In a holder for two 18.4 mm round cells, each battery wire needs a metal terminal at the cell's end.

- The terminal lies flat on the holder's end wall, held by a 3 mm eyelet on the cell's axis. A domed eyelet head or a spring bears on it there.
- The two cell axes are 19.6 mm apart and 11 mm above the holder's floor.
- A rib 1.2 mm thick stands on the floor midway between the cells; the terminals must not touch across it.
- A stranded wire, 1.3 mm over its insulation, is soldered on. The joint must lie where no cell can press on it.
- Current is 1.5 A at most.
- At most 0.3 mm of thickness is free.
- The robot it belongs to needs two, so 20,000 a year.

There is free space at the cells' ends low down between the two, so the terminal is an eye with a tail that reaches there. The wire's hole is 11 mm from the eyelet's axis, against a cell radius of 9.2 mm, so the solder joint stays outside the cell's end. Turned 52° down from the line between the cells, the 3.4 mm tail clears the rib by 0.7 mm and the floor by about 0.6 mm.

It is stamped from 0.25 mm brass strip, which solders well and is flat as cut; nickel plating keeps the contact clean. The eye is 8 mm across with a 3.1 mm hole for the eyelet. The wire's hole is 1.2 mm. The tail's section is 0.85 mm², so 1.5 A is under 2 A/mm². A 1 mm radius joins eye and tail.

CAD program (build123d, mm):

```python
"""Solder tag."""

from build123d import *

CONTACT_T = 0.25
CONTACT_W = 8
TAG_L = 11
TAG_TAIL_W = 3.4
TAG_HOLE = 1.2
EYELET_CLEAR = 3.1

with BuildPart() as tag:
    with BuildSketch() as plan:
        Circle(CONTACT_W / 2)
        with Locations((TAG_L / 2, 0)):
            SlotCenterToCenter(TAG_L, TAG_TAIL_W)
        fillet([v for v in plan.vertices() if 1 < v.X < TAG_L - 1 and abs(v.Y) > 1], 1)
    extrude(amount=CONTACT_T)
    Hole(EYELET_CLEAR / 2)
    with Locations((TAG_L, 0)):
        Hole(TAG_HOLE / 2)

result = tag.part
```
